- Holds two leg plates of a camera drone apart; four in each leg, 4,800 a year.
- The plates are 2.5 mm thick with 3.3 mm holes. They stand on either side of an arm root 15.0 mm wide and must grip it when tightened.
- M3 × 8 screws come in through both plates.
- Two of the four cross motor wires; the nearest wire's surface lies 2.8 mm from the axis.
- Two of the four also carry a soft foot, bored to suit and pushed on.
- A hard landing puts 66 N on the leg, mostly across these pieces.
- Outdoors; the leg is taken apart whenever an arm is changed.

The length decides whether the leg grips. At 14.8 mm the piece is 0.2 mm shorter than the arm root is wide, so the screws pull the plates against the root before they seat on the standoff.

The wires allow a radius of 2.8 mm. I take 5 mm diameter, which clears them by 0.3 mm and leaves 1 mm of wall round an M3 thread. Each screw reaches 5.5 mm into its end, and the two tips stay 3.8 mm apart. The thread runs right through, as two blind threads would leave almost nothing between them.

It is turned from 6061-T6 aluminium: light, and a thread that stands repeated dismantling better than plastic. Small 0.2 mm chamfers take the sharp edge off both ends, so the soft foot slides on. Anodising protects it outdoors.

CAD program (build123d, mm):

```python
"""Leg standoff."""

from build123d import *

UP = (Align.CENTER, Align.CENTER, Align.MIN)
ROOT_HALF = 7.5
STANDOFF_D, STANDOFF_EDGE, STANDOFF_THREAD = 5, 0.2, 8
M3_PILOT = 2.5
LEG_GAP = 2 * ROOT_HALF
LEG_STANDOFF_L = LEG_GAP - 0.2  # so the screws pinch the leg plates on the arm's root


def both_ends(length):
    return [Location((0, 0, length)), Location((0, 0, 0), (180, 0, 0))]


length = LEG_STANDOFF_L

with BuildPart() as tube:
    Cylinder(STANDOFF_D / 2, length, align=UP)
    chamfer(tube.edges().filter_by(GeomType.CIRCLE), STANDOFF_EDGE)
    Hole(M3_PILOT / 2)
    with Locations(both_ends(length)):
        Hole(3 / 2, STANDOFF_THREAD)  # M3

result = tube.part
```
